Two vacuum-pump screws turn 1:1 in opposite directions without touching, and this part, 1,000 a year, keeps the driven one in step. It meshes at 100 mm centres with a right-handed helical gear of 48 teeth, normal module 2, 16.26° helix and 18 mm width, and sits on a hub with a 35.98 mm spigot and, behind its rear face, a 70 mm flange with five M6 threads on a 27 mm radius. It must be possible to set it to any angle on the hub and then lock it; the screws' flanks clear each other by 0.1 mm, their lead is up to 98 mm, and the gears pass up to 7.2 N·m at 3,000 rpm in splashed oil.

Accuracy matters here more than strength, as the tooth load is only 7.2 N·m / 0.05 m = 144 N. The gear has 48 left-handed teeth to suit its mate, each thinned by 0.04 mm. If the mate's are too, the backlash is 0.08 mm, which lets a screw's flank wander 0.08/50 × 98/2π = 0.025 mm, a quarter of the gap.

It is hobbed from tempered 42CrMo4 and nitrided. Nitriding hardens the teeth with little distortion, where a quench would call for grinding them afterwards. The 36 mm bore and the faces are then ground true to the teeth.

Five 7 mm holes take the M6 screws and give 0.5 mm, or about 1°, either way. Five holes and 48 teeth have no common factor, so moving the gear on by holes and teeth shifts it in steps of 7.5/5 = 1.5°. The play in the holes covers each step, and every angle can be reached.

The model, in CadQuery:

```python
"""Driven gear. Times the screws: its five holes index the teeth in steps of 1.5 degrees, and their width gives a degree either way."""

from math import acos, atan, cos, degrees, pi, radians, sin, tan
import cadquery as cq

CENTRES = 100
HALF = CENTRES / 2


def circle_of(radius, angles):
    return [(radius * cos(radians(a)), radius * sin(radians(a))) for a in angles]


MODULE, TEETH, GEAR_W, BACKLASH = 2, 48, 18, 0.08
HELIX = degrees(acos(MODULE * TEETH / CENTRES))
GEAR_LEAD = pi * CENTRES / tan(radians(HELIX))
GEAR_BORE, GEAR_SCREWS, GEAR_SCREW_HOLE = 36, circle_of(27, range(0, 360, 72)), 7


def turn(*profile):
    """Revolves a closed profile of (diameter, z) about Z."""
    points = [(d / 2, z) for d, z in profile]
    return cq.Workplane("XZ").polyline(points).close().revolve(360, (0, 0, 0), (0, 1, 0))


def involute(base, r):
    return degrees(tan(acos(base / r)) - acos(base / r))


def gear_teeth(hand, phase):
    """Helical involute teeth, 20 degrees, from z = 0."""
    base = HALF * cos(atan(tan(radians(20)) / cos(radians(HELIX))))
    radii = [HALF + k * MODULE for k in (-1.25, -0.75, 0, 0.5, 1)]
    flank = [(r, 90 / TEETH - degrees(BACKLASH / 4 / HALF) + involute(base, HALF) - involute(base, r)) for r in radii]
    (root, root_half), (tip, _) = flank[0], flank[-1]
    outline = cq.Workplane("XY")
    for i in range(TEETH):
        mid = phase + 360 * i / TEETH
        up, down = ([circle_of(r, [mid + s * half])[0] for r, half in flank] for s in (-1, 1))
        outline = (
            outline.spline(up)
            .threePointArc(circle_of(tip, [mid])[0], down[-1])
            .spline(down[::-1])
            .threePointArc(*circle_of(root, [mid + 180 / TEETH, mid + 360 / TEETH - root_half]))
        )
    section = outline.wire().val()
    sections = [
        section.moved(cq.Location(cq.Vector(0, 0, z), cq.Vector(0, 0, 1), hand * 360 * z / GEAR_LEAD))
        for z in (0, GEAR_W / 2, GEAR_W)
    ]
    return cq.Workplane(obj=cq.Solid.makeLoft(sections))


def chamfered_bore(d, z0, z1):
    return turn((0, z0), (d + 1, z0), (d, z0 + 0.5), (d, z1 - 0.5), (d + 1, z1), (0, z1))


screw_holes = cq.Workplane("XY").pushPoints(GEAR_SCREWS).circle(GEAR_SCREW_HOLE / 2).extrude(GEAR_W)

result = gear_teeth(-1, 0).cut(chamfered_bore(GEAR_BORE, 0, GEAR_W)).cut(screw_holes)
```
